Design the output shaft for a router's rack drive. All positions run along the axis from the middle of the rack's face.

The rack is module 2, 20° pressure angle, 20 mm wide, with its pitch line 20 mm from the axis. The housing leaves a 48 mm bore round the teeth.

Two 6204 bearings (20 x 47 x 14 mm) start at 19 and 69 mm, both on the same side of the rack, with loose sleeves between and beyond them. A belt pulley with a 20 mm bore and a keyway for a 6 x 6 x 20 key sits from 102 to 128 mm. A washer and an M8 screw hold it from the end.

At the limit the rack pushes with 900 N, which is 18 N m. A spring presses the pinion into the rack with about 600 N. The drive reverses constantly and runs one shift a day for ten years in dust. Three per machine, 300 a year.

A 20 mm pitch radius at module 2 means 20 teeth. I cut them on the shaft itself, so there is no second key or fit to work loose under constant reversing. Steel is 16MnCr5: turned, keyed, hobbed, the teeth case hardened, the bearing seat ground.

The teeth are 22 mm wide, 1 mm over the rack at each side. Their 44 mm tip circle clears the 48 mm bore by 2 mm.

Behind them a 27 mm shoulder stops the first bearing at 19 mm. A cone leads from teeth to shoulder, since a sharp corner there could crack in hardening. A relief lets the bearing seat square.

The pinion overhangs. The spring's 600 N outweighs the 328 N that parts the teeth, so together with the 900 N push it sees 1082 N, 26 mm from the first bearing's middle: 28.1 N m on a 20 mm shaft, or 36 MPa.

The bearing seat is 20.01 mm for a press fit, the pulley's 19.98 mm to slide on. The shaft ends at 127 mm, 1 mm inside the pulley, so the washer clamps the pulley.

The part in FreeCAD (millimetres):

```python
"""Pinion shaft."""

import math
import FreeCAD as App
import Part
from FreeCAD import Vector

NZ = Vector(0, 0, -1)
BOTH = (-1, 1)
PITCH = {3: 0.5, 4: 0.7, 5: 0.8, 6: 1, 8: 1.25, 10: 1.5, 12: 1.75, 20: 2.5}  # ISO 261
MODULE, PINION_TEETH, BACKLASH = 2, 20, 0.1
PINION_R = MODULE * PINION_TEETH / 2
PINION_W, SHAFT_D, SHAFT_SHOULDER_D, SHAFT_END, BEARING_6204, BEARING_Z = 22, 20, 27, 127, (20, 28.6, 47, 14), (19, 69)
SEAT_D, PULLEY_SEAT_D, RELIEF = 20.01, 19.98, (19.4, 2)
KEY_W, KEY_L, KEY_Z, KEY_DEPTH = 6, 20, 114, 3.5  # DIN 6885 A


def tapped(size, point, way, depth):
    """A blind thread with its core hole, from point along way."""
    pitch = PITCH[size]
    drilled = depth + 3 * pitch
    thread = Part.makeCylinder(size / 2, depth, point, way)
    core = Part.makeCylinder((size - pitch) / 2, drilled, point, way)
    return thread.fuse(core)


def turned(corners):
    """Revolves a half section of (radius, z) about the part's z."""
    points = [Vector(r, 0, z) for r, z in corners]
    face = Part.Face(Part.makePolygon([*points, points[0]]))
    return face.revolve(Vector(0, 0, 0), Vector(0, 0, 1), 360)


def key_section(z, width=KEY_W, floor=SHAFT_D / 2 - KEY_DEPTH):
    r = width / 2
    low, high = z - KEY_L / 2 + r, z + KEY_L / 2 - r
    edges = [
        Part.LineSegment(Vector(floor, r, low), Vector(floor, r, high)).toShape(),
        Part.Arc(Vector(floor, r, high), Vector(floor, 0, high + r), Vector(floor, -r, high)).toShape(),
        Part.LineSegment(Vector(floor, -r, high), Vector(floor, -r, low)).toShape(),
        Part.Arc(Vector(floor, -r, low), Vector(floor, 0, low - r), Vector(floor, r, low)).toShape(),
    ]
    return Part.Face(Part.Wire(edges))


def pinion_section():
    base, root, tip = PINION_R * math.cos(math.radians(20)), PINION_R - 1.25 * MODULE, PINION_R + MODULE

    def involute(radius):
        return math.tan(math.acos(base / radius)) - math.acos(base / radius)

    def flank(tooth, side, radius):
        angle = 2 * math.pi * tooth / PINION_TEETH + side * ((math.pi * MODULE / 2 - BACKLASH) / (2 * PINION_R) + involute(PINION_R) - involute(max(radius, base)))
        return Vector(radius * math.cos(angle), radius * math.sin(angle), -PINION_W / 2)

    edges = []
    for tooth in range(PINION_TEETH):
        flanks = []
        for side in BOTH:
            curve = Part.BSplineCurve()
            curve.interpolate([flank(tooth, side, base + (tip - base) * k / 4) for k in range(5)])
            flanks.append(curve.toShape())
        top = Part.LineSegment(flank(tooth, -1, tip), flank(tooth, 1, tip)).toShape()
        gap = Part.makePolygon([flank(tooth, 1, base), flank(tooth, 1, root), flank(tooth + 1, -1, root), flank(tooth + 1, -1, base)])
        edges += [flanks[0], top, flanks[1], *gap.Edges]
    return Part.Face(Part.Wire(edges))


JOURNAL_END = BEARING_Z[1] + BEARING_6204[3]
PINION_NECK = [(SHAFT_SHOULDER_D / 2 + 1.5, PINION_W / 2), (SHAFT_SHOULDER_D / 2, PINION_W / 2 + 1.5)]  # no sharp corner beside the hardened teeth

shoulder = BEARING_Z[0]
pinion = pinion_section().extrude(Vector(0, 0, PINION_W))
journal = turned([(0, PINION_W / 2), *PINION_NECK, (SHAFT_SHOULDER_D / 2, shoulder), (RELIEF[0] / 2, shoulder), (RELIEF[0] / 2, shoulder + RELIEF[1]), (SEAT_D / 2, shoulder + RELIEF[1]),
                  (SEAT_D / 2, JOURNAL_END), (PULLEY_SEAT_D / 2, JOURNAL_END + 1), (PULLEY_SEAT_D / 2, SHAFT_END - 1), (PULLEY_SEAT_D / 2 - 1, SHAFT_END), (0, SHAFT_END)])
shaft = pinion.fuse(journal).removeSplitter()
shaft = shaft.cut(key_section(KEY_Z).extrude(Vector(KEY_W, 0, 0)))
shaft = shaft.cut(tapped(8, Vector(0, 0, SHAFT_END), NZ, 16))

result = shaft
Part.show(result)
```
